- Keeps splashed water out of a robot's wiring space, to IP54.
- Lies between a flat, painted aluminium cover and a machined bed in the body below.
- The bed is 1.6 mm deep. Its outer wall is 306 mm in diameter; inward it ends at the body's round mouth, 292 mm in diameter.
- Twelve M5 screws on a 322 mm circle, outside the bed, pull the cover down until it rests on the body's metal rim.
- The cover is opened for service, often by hire customers' fitters, and closed again on the same seal.
- Indoor use, with cleaning water. No oil reaches it.
- 200 a year.

The cover stops on metal, so the bed's depth sets the squeeze, however hard the screws are tightened. A 2 mm sheet in a 1.6 mm bed is pressed by 0.4 mm, or 20%.

EPDM suits water and repeated opening, and no oil is present to swell it. A flat ring can be cut from sheet, without a mould.

The ring is 292 mm inside and 305 mm outside, 6.5 mm wide. It drops into the 306 mm bed with 0.5 mm to spare all round. Rubber keeps its volume: pressed to 1.6 mm, the section wants to be 6.5 × 2/1.6 = 8.1 mm wide. The outer gap takes 0.5 mm of that, and the rest can bulge over the open mouth. The screws lie outside the ring, so it needs no holes that could leak.

The model, in FreeCAD:

```python
"""Cover gasket."""

import FreeCAD as App
import Part
from FreeCAD import Vector

MOUTH_R = 146
GASKET_R = 153
GASKET_T = 2


def ring(bore, outside, z0, z1):
    base = Vector(0, 0, z0)
    return Part.makeCylinder(outside / 2, z1 - z0, base).cut(Part.makeCylinder(bore / 2, z1 - z0, base))


gasket = ring(2 * MOUTH_R, 2 * GASKET_R - 1, 0, GASKET_T)

result = gasket
Part.show(result)
```
